This is the driven gear of a small oil pump: a pinion of module 0.8 mm with 12 teeth, 20° pressure angle and a profile shift of 0.45 turns it at equal speed, 2700 rpm, on 10.3 mm centres. It runs in a chamber 12 mm across and 4.6 mm deep, whose walls it must seal closely against mineral oil as thin as 32 cSt at up to 2.5 MPa, and in plain bearings of 6 mm bore that go 9 mm down from the chamber's lower face and 9 mm up from its upper face. The lower bearing drains to the suction side through a 2 mm hole on its axis, but the upper one is closed and must not build up pressure; yearly need is 3,000.

Equal speed asks for 12 teeth here too, with the same profile shift of 0.45; without any shift, so few teeth would be undercut at the root.

Clearances decide the leakage. The gear is 11.92 mm across the tips and 4.57 mm wide, so 0.04 mm remains at the chamber wall and 0.03 mm at the sides in all. Those figures need ground faces, so gear and shaft are one piece of 16MnCr5, turned, hobbed, case-hardened and ground. Beside the teeth, undercuts 1.2 mm wide let the wheel run out.

Oil pushes the gear sideways with 2.5 x 11.92 x 4.57 = 136 N. Each 5.97 mm journal bears over 6.5 mm: 68 / (5.97 x 6.5) = 1.8 MPa. The journals reach 8 mm into the 9 mm bearings, so they never touch the ends.

A 2 mm hole runs through the shaft and drains the closed upper bearing into the lower one.

The model, in OpenSCAD:

```openscad
// Idler gear.

$fn = 96;

PLATE_T = 4.6;
MODULE = 0.8;
TEETH = 12;
SHIFT = 0.45;
TIP_D = MODULE * (TEETH + 2 + 2 * SHIFT);
GEAR_W = PLATE_T - 0.03;
BEARING_D = 6;
JOURNAL_L = 8;
UNDERCUT_D = 5.4;
UNDERCUT_L = 1.2;
JOURNAL_D = BEARING_D - 0.03;
IDLER_END = [[JOURNAL_D, GEAR_W + JOURNAL_L - 0.3], [JOURNAL_D - 0.6, GEAR_W + JOURNAL_L]];
DRAIN_D = 2;
eps = 0.01;

module turned(profile) {
    rotate_extrude() polygon(profile);
}

// An involute pinion, cut on its shaft, with a grinding undercut on each side.
module gear_shaft(end) {
    pressure = 20;
    base = MODULE * TEETH / 2 * cos(pressure);
    tip = TIP_D / 2;
    root = tip - 2.25 * MODULE;
    degree = 180 / PI;
    half = (90 + 2 * SHIFT * tan(pressure) * degree) / TEETH + tan(pressure) * degree - pressure;
    steps = 20;

    function flank(r, side) =
        let (roll = acos(min(base / r, 1)), a = half - tan(roll) * degree + roll)
        [r * cos(a), side * r * sin(a)];

    module tooth() {
        polygon(concat(
            [[0, 0]],
            [for (k = [0 : steps]) flank(base + (tip - base) * k / steps, -1)],
            [[tip, 0]],
            [for (k = [steps : -1 : 0]) flank(base + (tip - base) * k / steps, 1)]
        ));
    }

    linear_extrude(GEAR_W) {
        circle(root);
        for (i = [0 : TEETH - 1])
            rotate(i * 360 / TEETH) tooth();
    }

    r = JOURNAL_D / 2;
    low = -UNDERCUT_L;
    high = GEAR_W + UNDERCUT_L;
    turned(concat(
        [
            [0, -JOURNAL_L],
            [r - 0.3, -JOURNAL_L],
            [r, 0.3 - JOURNAL_L],
            [r, low],
            [UNDERCUT_D / 2, low],
            [UNDERCUT_D / 2, high],
            [r, high]
        ],
        [for (p = end) [p[0] / 2, p[1]]],
        [[0, end[len(end) - 1][1]]]
    ));
}

difference() {
    gear_shaft(IDLER_END);
    // drains its upper bearing
    translate([0, 0, -JOURNAL_L - eps])
        cylinder(d = DRAIN_D, h = GEAR_W + 2 * JOURNAL_L + 2 * eps);
}
```
